At the end of each arm of a six-rotor drone, one part must join the motor to the arm and house its speed controller.

Datum: rotor axis and arm axis, x outward.

- Arm: carbon tube, 25 outside and 23 inside, ending at x = −41.6. It has a vertical 2.7 mm hole through both walls at x = −68 for locking against twist.
- Motor: four M3 bolts on any circle from 24 to 38 mm, on the diagonals; its shaft end needs a 15 mm hole. The seat is parallel to the tube.
- Thrust: 40 N upward.
- Controller: 60 x 30 x 15 mm, fitted from below, cooled by air, wired through the tube.
- A flat 0.8 mm grille closes the underside with four M2.5 screws at (−31.5, ±21.4) and (27, ±24).
- Every gram sits at the arm's tip. Outdoors; 1,800 a year.

One piece of 6061-T6 does both jobs, with no joint between motor seat and collar. It is milled and anodised, which keeps bare aluminium off the carbon.

The deck is 2 mm thick. Four diagonal slots 3.2 mm wide take every bolt circle from 24 to 38 mm, round a 15.5 mm shaft hole. Under it is a box with 1 mm walls and 24 mm of height. It gives the controller about 70 mm of length at 30 mm width. Slots in both sides and two openings in the deck pass air. Four corner bosses take the grille's screws.

The collar has a 1.5 mm wall and grips 33 mm of tube. It is slit on both sides, and four M2.5 screws close it evenly. Threaded holes above and below at x = −68 take short pegs into the tube. A 21 mm passage leads the wires into the box. The bore ends 0.5 mm beyond the tube, to absorb sawing tolerance.

CAD program (build123d, mm):

```python
"""Motor mount."""

from math import asin, atan2, cos, radians, sin, tan
from build123d import *

M3, M25 = 3, 2.5
CLEAR = {M3: 3.2, M25: 2.7}
CORE = {M3: 2.5, M25: 2.05}
RUN_OUT = 1.5  # drilled below a blind thread
CARBIDE_TIP = 140
LEAD = 0.4  # chamfer at the mouth of the tube's bore
WHEELBASE = 1000
PIVOT_R = 176.5
RAISE = 6
COLLAR_WALL = 1.5
BORE_PLAY = 0.05
SLIT = 1.5
LUG_HALF = 5
LUG_EDGE = 2.9
END_PLAY = 0.5
ARM_D, ARM_L, ARM_UP = 25, 270, 3
COLLAR_R = ARM_D / 2 + COLLAR_WALL
TUBE_X = 15.5  # where the tube starts, from the axis on which the arm folds
DECK_Z, DECK_T, BOX_LOW, BOX_WALL, BOX_ROUND = 14.5, 2, -11.5, 1, 3.2
MOTOR_X = (WHEELBASE / 2 - PIVOT_R + (ARM_UP + DECK_Z) * sin(radians(RAISE))) / cos(radians(RAISE))
BOX_BACK, BOX_NOSE, BOX_NOSE_R = 40, 39.5, 29
BOSSES, BOSS_R, GRILLE_THREAD = [(-31.5, 21.4), (27, 24)], 3, 6
COLLAR_END, COLLAR_BAND, COLLAR_BLEND, COLLAR_ROOT, MOUNT_SLIT = -74.5, 14.3, 4.2, 3, -44
MOUNT_FLOOR, MOUNT_WAY = TUBE_X + ARM_L + END_PLAY - MOTOR_X, 21
MOUNT_PEG, MOUNT_PINCH_X, MOUNT_PINCH_Y, MOUNT_RIB, SPOT_D = -68, (-68, -53), 15.5, (-7.5, 3.5), 5.2
CHEVRON_X, CHEVRON_PITCH, CHEVRON_LEG, CHEVRON_W = -59.5, 7.5, (4, 5), 1.5
SHAFT_HOLE, MOTOR_SLOT, MOTOR_SLOT_W = 15.5, (12, 19), 3.2  # M3 motor bolts on circles of 24 to 38
FAN_FROM, FAN_W, FAN_R, FAN_ANGLE, FAN_ROUND = 19, 9, 35, 38, 4.2
VENT_X, VENT_W, VENT_Z, VENT_PITCH, VENTS = (-22, 21), 2, 1.5, 4.7, 4
BASE = (Align.CENTER, Align.CENTER, Align.MIN)
HANG = (Align.CENTER, Align.CENTER, Align.MAX)


def corners(drawing, inner):
    """The inner or the outer corners of a sketch that is being drawn."""
    face, steps = drawing.faces()[0], range(1, 360, 8)
    solid = lambda v: sum(face.is_inside(Vector(v) + Vector(0.05, 0).rotate(Axis.Z, a)) for a in steps) / len(steps)
    return [v for v in face.vertices() if (solid(v) > 0.53 if inner else solid(v) < 0.47)]


def tapped(d, depth, tip=CARBIDE_TIP):
    """The room of a blind thread that goes down from z = 0, with its pilot hole."""
    r, end = CORE[d] / 2, -depth - RUN_OUT
    with BuildPart(mode=Mode.PRIVATE) as room:
        with BuildSketch(Plane.XZ):
            Polygon((0, 0), (0, end - r / tan(radians(tip / 2))), (r, end), (r, -depth), (d / 2, -depth), (d / 2, 0), align=None)
        revolve(axis=Axis.Z)
    return room.part


def bore(d, depth, play=BORE_PLAY):
    """The room of a tube's seat that goes down from z = 0, with its lead-in."""
    r = (d + play) / 2
    with BuildPart(mode=Mode.PRIVATE) as room:
        with BuildSketch(Plane.XZ):
            Polygon((0, 0), (0, -depth), (r, -depth), (r, -LEAD), (r + LEAD, 0), align=None)
        revolve(axis=Axis.Z)
    return room.part


def pinch_hole(half=LUG_HALF):
    """The room of an M2.5 pinch screw whose head lies on z = 0: clear as far as the slit, tapped beyond."""
    with BuildPart(mode=Mode.PRIVATE) as room:
        Cylinder(CLEAR[M25] / 2, half, align=HANG)
        Cylinder(M25 / 2, 4 * half, align=HANG)
    return room.part


GRILLE_SCREWS = [(x, s * y) for x, y in BOSSES for s in (-1, 1)]
MOUNT_PINCHES = [(x, s * MOUNT_PINCH_Y, MOUNT_RIB[1]) for x in MOUNT_PINCH_X for s in (-1, 1)]
BOX_RUN = Vector(BOSSES[1]) - Vector(BOSSES[0])
BOX_TAPER = atan2(BOX_RUN.Y, BOX_RUN.X) + asin(BOSS_R / BOX_RUN.length)  # a side runs from the rear boss's centre and touches the front boss


def box_side(x):
    """Half the width of the motor box at x."""
    return BOSSES[0][1] + (x - BOSSES[0][0]) * tan(BOX_TAPER)


def box_plan(inset=0.0):
    """The tapered motor box between its two round ends, without the bosses."""
    shoulder = BOSSES[1][0] - BOSS_R * sin(BOX_TAPER)
    with BuildSketch(mode=Mode.PRIVATE) as plan:
        Circle(BOX_BACK - inset)
        with Locations((shoulder - inset, 0)):
            Rectangle(2 * BOX_BACK, 2 * BOX_BACK, align=(Align.MIN, Align.CENTER), mode=Mode.SUBTRACT)
        with Locations((BOX_NOSE - BOX_NOSE_R, 0)):
            Circle(BOX_NOSE_R - inset)
        Polygon(*[(x, s * (box_side(x) - inset)) for x, s in ((-BOX_BACK, -1), (BOX_BACK, -1), (BOX_BACK, 1), (-BOX_BACK, 1))], align=None, mode=Mode.INTERSECT)
    return plan.sketch


def box_outline(collar):
    with BuildSketch(mode=Mode.PRIVATE) as plan:
        add(box_plan())
        with Locations(GRILLE_SCREWS):
            Circle(BOSS_R)
        if collar:
            with Locations((COLLAR_END, 0)):
                Rectangle(-COLLAR_END, 2 * COLLAR_BAND, align=(Align.MIN, Align.CENTER))
            with Locations([p[:2] for p in MOUNT_PINCHES]):
                Circle(LUG_EDGE)
        fillet(corners(plan, inner=True), BOX_ROUND)
    return plan.sketch


across = Plane((-BOX_BACK, 0, 0), x_dir=(0, 1, 0), z_dir=(-1, 0, 0))
collar_l = -COLLAR_END - BOX_BACK
with BuildSketch(mode=Mode.PRIVATE) as section:  # round collar with a rib on each side
    Circle(COLLAR_R)
    with Locations((0, -sum(MOUNT_RIB) / 2)):
        Rectangle(2 * (MOUNT_PINCH_Y + LUG_EDGE + 1), MOUNT_RIB[1] - MOUNT_RIB[0])
    fillet(corners(section, inner=True), COLLAR_BLEND)
    fillet(corners(section, inner=False), 1)
with BuildPart(mode=Mode.PRIVATE) as around:  # the room round the collar, which blends into the box
    with BuildSketch(across):
        Rectangle(2 * BOX_BACK, 2 * BOX_BACK)
        add(section.sketch, mode=Mode.SUBTRACT)
    extrude(amount=collar_l)
    fillet(around.faces().sort_by(Axis.X)[-1].inner_wires()[0].edges(), COLLAR_ROOT)
with BuildPart() as mount:
    with BuildSketch(Plane.XY.offset(-COLLAR_R)):
        add(box_outline(collar=True))
    extrude(amount=COLLAR_R + DECK_Z)
    with Locations((-BOX_BACK, 0, BOX_LOW)):
        Box(3 * BOX_BACK, 2 * BOX_BACK, COLLAR_R, align=(Align.MIN, Align.CENTER, Align.MAX), mode=Mode.SUBTRACT)
    add(around.part, mode=Mode.SUBTRACT)
    with BuildSketch(across) as below:  # the blend ends at the box's rim, for below it no wall stands behind it
        with Locations((0, -BOX_LOW)):
            Rectangle(2 * BOX_BACK, COLLAR_R, align=(Align.CENTER, Align.MIN))
        Circle(COLLAR_R, mode=Mode.SUBTRACT)
        fillet(below.vertices().sort_by_distance((0, 0))[:2], COLLAR_BLEND)
    extrude(amount=COLLAR_ROOT, mode=Mode.SUBTRACT)
    with BuildSketch(Plane.XY.offset(BOX_LOW)) as room:  # room for the speed controller
        add(box_plan(BOX_WALL))
        with Locations(GRILLE_SCREWS):
            Circle(BOSS_R, mode=Mode.SUBTRACT)
        fillet(corners(room, inner=False), BOX_ROUND)
    extrude(amount=DECK_Z - DECK_T - BOX_LOW, mode=Mode.SUBTRACT)
    with Locations(across.offset(collar_l)):
        add(bore(ARM_D, MOUNT_FLOOR - COLLAR_END), mode=Mode.SUBTRACT)
        Cylinder(MOUNT_WAY / 2, collar_l + 5, align=HANG, mode=Mode.SUBTRACT)
    with BuildSketch(mode=Mode.PRIVATE) as fan:
        spread = FAN_W / 2 + FAN_R * tan(radians(FAN_ANGLE))
        Polygon((FAN_FROM, FAN_W / 2), (FAN_FROM, -FAN_W / 2), (FAN_FROM + FAN_R, -spread), (FAN_FROM + FAN_R, spread), align=None)
        Circle(FAN_R, mode=Mode.INTERSECT)
        fillet(corners(fan, inner=False), FAN_ROUND)
    with BuildSketch(Plane.XY.offset(DECK_Z)):  # motor face
        Circle(SHAFT_HOLE / 2)
        with PolarLocations(sum(MOTOR_SLOT) / 2, 4, start_angle=45):
            SlotCenterToCenter(MOTOR_SLOT[1] - MOTOR_SLOT[0], MOTOR_SLOT_W)
        with PolarLocations(0, 2):
            add(fan.sketch)
    extrude(amount=-DECK_T, mode=Mode.SUBTRACT)
    with BuildSketch():  # chevrons
        for n in range(3):
            apex = Vector(CHEVRON_X + n * CHEVRON_PITCH, 0)
            for s in (-1, 1):
                half = Vector(-CHEVRON_LEG[0], s * CHEVRON_LEG[1]) / 2
                SlotCenterPoint(apex + half, apex, CHEVRON_W)
    extrude(amount=DECK_Z, both=True, mode=Mode.SUBTRACT)
    with BuildSketch(Plane.XZ):  # side vents and the collar's slits
        with Locations((sum(VENT_X) / 2, VENT_Z)):
            with GridLocations(0, VENT_PITCH, 1, VENTS):
                SlotOverall(VENT_X[1] - VENT_X[0], VENT_W)
        with Locations((MOUNT_SLIT, 0)):
            Rectangle(collar_l, SLIT, align=(Align.MAX, Align.CENTER))
    extrude(amount=BOX_BACK, both=True, mode=Mode.SUBTRACT)
    with Locations(MOUNT_PINCHES):
        add(pinch_hole(MOUNT_RIB[1]), mode=Mode.SUBTRACT)
        Cylinder(SPOT_D / 2, COLLAR_R, align=BASE, mode=Mode.SUBTRACT)
    with Locations((MOUNT_PEG, 0, 0)):
        Hole(M25 / 2)
    with Locations([Pos(x, y, BOX_LOW) * Rot(180, 0, 0) for x, y in GRILLE_SCREWS]):
        add(tapped(M25, GRILLE_THREAD), mode=Mode.SUBTRACT)

result = mount.part
```
